Each end of a flail mower's rotor needs a part that joins its tube to a shaft stub, 400 a year. The tube is 139.7 mm outside with an 8 mm wall, and everything is measured inward from its end: the stub's 55 mm shoulder must seat at 23 mm, and its root, 45.06 mm in diameter and 55 mm long, is pressed in beyond that. A fixed bearing housing, 110 mm across, reaches 15 mm into the tube and must not be touched. The rotor turns at 2,000 rpm and takes up to 114 N m; if a hammer is lost, the bearing, centred up to 31.5 mm outside the tube's end, pushes sideways with 11 kN. The stubs of both ends must run true to each other once the rotor has been welded.

The side load acts up to 54.5 mm from the stub's shoulder, so the joint must hold 11 × 54.5 = 600 N m as well as the torque. A plain disc would grip the stub over too short a length. I give it a hub 75 mm across and 57 mm long, which holds the whole 55 mm root.

The disc itself is 20 mm thick and 123.3 mm across, 0.4 mm under the tube's bore, so it slides in and can be welded. S355 welds well and is strong enough. Turning from bar gives hub and disc in one piece.

Welding will pull the disc out of square. The bore and the hub's outer face are therefore left with stock, and are cut in line with the other end's after all welding. The finished bore is 45 mm, so the stub goes in with 0.06 mm of grip. The face stands 2 mm proud of the disc, so the tool can finish it without touching the weld. It ends 8 mm short of the bearing housing.

The model, in build123d:

```python
"""Rotor disc. Both hubs are bored and faced in line after all welding, so that the stubs run true.

z is the distance from the rotor's middle; the tube's end is at z = 665.
"""

from build123d import *

ROTOR_D = 139.7
ROTOR_WALL = 8
DISC_D = ROTOR_D - 2 * ROTOR_WALL - 0.4
DISC_X, DISC_T, DISC_HUB, DISC_FACE = 620, 20, (75, 585), 642  # its hub's size and inner end, and the face that is cut after welding
STUB_FIT = 45


def turned(profile):
    """A solid of revolution about z; the profile is (diameter, z), and a third number chamfers that corner."""
    with BuildPart() as part:
        with BuildSketch(Plane.XZ) as half:
            Polygon(*[(p[0] / 2, p[1]) for p in profile], align=None)
            for p in profile:
                if len(p) > 2:
                    chamfer(half.vertices().sort_by_distance((p[0] / 2, p[1], 0))[0], p[2])
        revolve(axis=Axis.Z)
    return part.part


bore = STUB_FIT
face = DISC_FACE

(hub, inner), outer = DISC_HUB, DISC_X + DISC_T

result = turned([(bore, inner), (hub, inner, 1), (hub, DISC_X), (DISC_D, DISC_X, 1), (DISC_D, outer, 1), (hub, outer), (hub, face), (bore, face)])
```
